Beneath each rotor mount of a toy quadcopter, a lamp shines down to show the pilot which way it points, and needs a window that spreads its light. The mount's floor is 1.05 mm thick, flat out to a radius of 10.5 mm, with a 15.8 mm round opening; the lamp's board lies 2.05 mm above the floor's outer face and 5.4 mm off centre, and the ground is 8.5 mm below that face. A bad landing can push up on the window with 20 N, and 400,000 are needed a year.

A landing pushes this window inward, so it goes in from outside and its rim bears on the floor. The rim is 20 mm across over a 15.8 mm opening. The 20 N spreads over about 118 mm², or 0.17 MPa, and the glue only has to keep the lens from falling out.

Polycarbonate takes such knocks without cracking, and a diffusing grade hides the lamp's off-centre place. Five ring-shaped ribs on the outside spread the light further.

A 15.7 mm spigot centres the lens and ends flush with the floor's inner face, which leaves 1 mm below the lamp's board. The shallow dome stands about 2.5 mm below the floor, well clear of level ground. Walls are close to 1.05 mm, except that the rim thickens from 1 mm at its edge to about 1.6 mm beside the spigot. The round shape leaves a plain two-part mould, gated at the rim, which feeds this thick part first.

The model, in build123d:

```python
"""Lens. It goes in from outside, and its rim passes a landing's knock to the mount's floor.
The ground is z = 0, and the floor's outer face is at z = 8.5."""

from build123d import *

WALL = 1.05
POD_BOTTOM = 8.5
LENS_R, LENS_BOTTOM, LENS_RIM, LENS_RIBS = 10, 6, 1, (2, 3.6, 5.2, 6.8, 8.4)
LEDGE, LENS_SEAT = POD_BOTTOM + WALL, 7.9  # the height of the floor's inner face and the radius of its opening

edge, spigot = POD_BOTTOM - LENS_RIM, LENS_SEAT - 0.05
sag = (edge - LENS_BOTTOM) / LENS_R**2
with BuildPart() as lens:
    with BuildSketch(Plane.XZ):
        with BuildLine():
            inner = (spigot - WALL, LENS_BOTTOM + WALL + sag * (spigot - WALL) ** 2)
            TangentArc((0, LENS_BOTTOM), (LENS_R, edge), tangent=(1, 0))
            Polyline((LENS_R, edge), (LENS_R, POD_BOTTOM), (spigot, POD_BOTTOM), (spigot, LEDGE - 0.3), (spigot - 0.3, LEDGE), (spigot - WALL, LEDGE), inner)
            TangentArc((0, LENS_BOTTOM + WALL), inner, tangent=(1, 0))
            Line((0, LENS_BOTTOM), (0, LENS_BOTTOM + WALL))
        make_face()
    revolve()
    # Ribs spread the light
    with BuildSketch(Plane.XZ):
        for radius in LENS_RIBS:
            Polygon(*((radius + out, LENS_BOTTOM + sag * (radius + out) ** 2 + up) for out, up in ((-0.5, 0.15), (0, -0.2), (0.5, 0.15))), align=None)
    revolve()

result = lens.part
```
